The mechanism of a push screwdriver sits in a round body with open pockets. This piece closes them and guides the thumb selector. Positions run back from the body's front face.

- The body is 20.8 mm across and 64.5 mm long. An M2.5 hole on top, at 57.6, is there to fix the piece.
- A turning ring ends 0.6 mm ahead of the body, with a wave washer in the gap.
- The selector's button, 9 x 4.4 mm, moves 4.6 mm either way from 27.1. Its plate, 31 x 6.2 mm, is pressed up from inside with about 4 N, with its top crowned to a radius of 10.475 mm.
- On the plate is a 45 degree cone, 6 mm across at its base, meant to click into three settings.
- The hand holds it; sweat and damp.
- 10,000 a year.

Thin tube suits a piece that only covers and guides. It is brass C260, 22 mm outside and 21 mm inside, which gives 0.2 mm of play on the body and doesn't rust where the chrome wears. It is cut to 64.5 mm, milled and chromed.

It starts 0.4 mm ahead of the body, so it hides most of the washer's gap and stays 0.2 mm off the ring.

The slot is 18.2 mm long: the 9 mm button plus twice 4.6, so its ends are the selector's stops. It is 4.6 mm wide. Three 5.7 mm circles, 4.6 mm apart, widen it into scallops, and the cone rises into each of them. Between them the straight edges push the cone down about 0.4 mm, which makes the click.

A 2.7 mm hole takes the screw. The front edge is chamfered and the rear one rounded for the hand.

The model, in OpenSCAD:

```openscad
/*
Cover sleeve. x = 0 is its front edge, 0.4 mm ahead of the body's front face, and Z points to the top.

MID_X, COVER_X and SCREW_X count from the tool's front end with the spindle out, where the body's front face is at 166.9.
*/

$fn = 96;

PLAY = 0.1;
MID_X = 194;
COVER_D = 22;
COVER_BORE = 21;
COVER_X = 166.5;
COVER_L = 64.5;
FRONT_CHAMFER = 0.2;
REAR_R = 0.3;
SHIFT = 4.6;
BUTTON_L = 9;
BUTTON_R = 1;
SLOT_L = BUTTON_L + 2 * SHIFT;
SLOT_W = 4.6;
SCALLOP_D = 5.7;
SCREW_X = 224.5;
SCREW_HOLE = 2.7;

// A scallop takes the selector's nub in each of the three settings.
module selector_slot() {
    r = BUTTON_R + PLAY;
    linear_extrude(COVER_D) {
        offset(r = r) offset(delta = -r) square([SLOT_L, SLOT_W], center = true);
        for (x = [-SHIFT, 0, SHIFT])
            translate([x, 0]) circle(d = SCALLOP_D);
    }
}

module sleeve() {
    rotate([0, 90, 0])
        rotate_extrude()
            polygon(concat(
                [
                    [COVER_BORE / 2, 0],
                    [COVER_D / 2 - FRONT_CHAMFER, 0],
                    [COVER_D / 2, FRONT_CHAMFER]
                ],
                [for (a = [0 : 3.75 : 90])
                    [COVER_D / 2 - REAR_R + REAR_R * cos(a), COVER_L - REAR_R + REAR_R * sin(a)]],
                [[COVER_BORE / 2, COVER_L]]
            ));
}

module cover() {
    difference() {
        sleeve();
        translate([MID_X - COVER_X, 0, 0]) selector_slot();
        translate([SCREW_X - COVER_X, 0, 0]) cylinder(d = SCREW_HOLE, h = COVER_D);
    }
}

cover();
```
